- Turns the pull of a pushrod into rotation of a foam control surface on a model aircraft.
- Datum: centre of its seat on the surface; x across, y aft, z up from the seat, in mm.
- Seat: a shallow pocket 11.6 × 12.6.
- Two posts of a plate below the foam end level with the seat, at (−3.3, 3.6) and (3.3, −3.6). Each has a 1.35 pilot for a 1.7 tapping screw with a 3.2 head.
- Clevis pin: diameter 1.5, along x, at y −9.7, z 12.8. The cheeks are 2.6 apart.
- The hinge is swept, so the pin rocks up to about 10° each way in its hole.
- Force at the pin: up to 31 N along y. Sideways knocks in grass.
- Play shows up as flutter, so keep it small.
- Left and right sides both need one: 20,000 a year.

The pin lies ahead of the seat, so the blade leans forward from a foot of 11 × 12 mm. Glass-filled nylon is stiff enough for this. At 31 N the blade, 10 mm deep and 2.8 mm thick at its root, sees about 8 MPa.

Side knocks set the thickness instead: the blade tapers from 2.8 mm at the foot to 1.5 mm at the eye, which leaves about 0.5 mm to each cheek of the clevis.

A plain snug hole would jam as the pin rocks. The eye is therefore 1.6 mm only over a waist of 0.4 mm and opens at 15° to both sides. That waist carries 31/(1.5 × 0.4) = 52 MPa at worst. It is drilled after moulding to hold the fit.

The rock sets the diameter of the waist. At 10° the pin needs (1.5 + 0.4 × sin 10°)/cos 10° = 1.59 mm, and 1.55 mm would let it rock only about 6° each way. At 1.6 mm the pin is free to 10.5°; the price is 0.1 mm of play, where 1.55 mm would have 0.05 mm. The moulded flares are sized for the 1.6 mm drill, so that the waist stays 0.4 mm long. Through flares sized for 1.55 mm, the same drill would lengthen the waist to 0.4 + 0.05/tan 15° = 0.59 mm and free the pin to only about 8°.

The two screws stand on a diagonal, one on each side of the blade, with 0.3 mm between head and blade. The same moulding serves both wings.

The part in CadQuery (millimetres):

```python
"""Horn. The blade thickens from its eye to its foot, against a knock from the side."""

import math
import cadquery as cq

HORN_FOOT = (11, 12)
HORN_FOOT_T = 1.6
HORN_BLADE_T = (2.8, 1.5)
HORN_PIN = (-9.7, 12.8)
HORN_SCREWS = [(-3.3, 3.6), (3.3, -3.6)]
HORN_HOLE = 1.9
EYE_PLAY, EYE_LAND, EYE_FLARE = 0.1, 0.4, 15  # the eye is snug at the waist and flared, since the swept hinge rocks the pin in it
PIN_D = 1.5


def flared_hole(d, length):
    """Along z through the origin: a short land of that diameter, which opens out to both sides."""
    mouth = d / 2 + (length - EYE_LAND) / 2 * math.tan(math.radians(EYE_FLARE))
    return (
        cq.Workplane("XZ")
        .polyline([(0, -length / 2), (mouth, -length / 2), (d / 2, -EYE_LAND / 2), (d / 2, EYE_LAND / 2), (mouth, length / 2), (0, length / 2)])
        .close()
        .revolve(360, (0, 0, 0), (0, 1, 0))
    )


eye_d = PIN_D + EYE_PLAY

reach, height = HORN_PIN
root, eye = (t / 2 for t in HORN_BLADE_T)

blade = (
    cq.Workplane("YZ")
    .polyline([(-HORN_FOOT[1] / 2 + 0.5, 0.5), (HORN_FOOT[1] / 2 - 1, 0.5), (reach + 1.6, height + 1.6), (reach - 2, height - 1)])
    .close()
    .extrude(root, both=True)
    .union(cq.Workplane("YZ").center(*HORN_PIN).circle(2.5).extrude(root, both=True))
)
thickness = (
    cq.Workplane("XZ")
    .polyline([
        (-root, 0), (root, 0), (root, HORN_FOOT_T), (eye, height - 1), (eye, height + 3),
        (-eye, height + 3), (-eye, height - 1), (-root, HORN_FOOT_T),
    ])
    .close()
    .extrude(20, both=True)
)
foot = (
    cq.Workplane("XY")
    .rect(*HORN_FOOT)
    .extrude(HORN_FOOT_T)
    .edges("|Z")
    .fillet(1.5)
    .faces(">Z")
    .workplane(origin=(0, 0, HORN_FOOT_T))
    .pushPoints(HORN_SCREWS)
    .hole(HORN_HOLE)
)
pin_hole = flared_hole(eye_d, 2 * root).rotate((0, 0, 0), (0, 1, 0), 90).translate((0, *HORN_PIN))

result = blade.intersect(thickness).union(foot).cut(pin_hole)
```
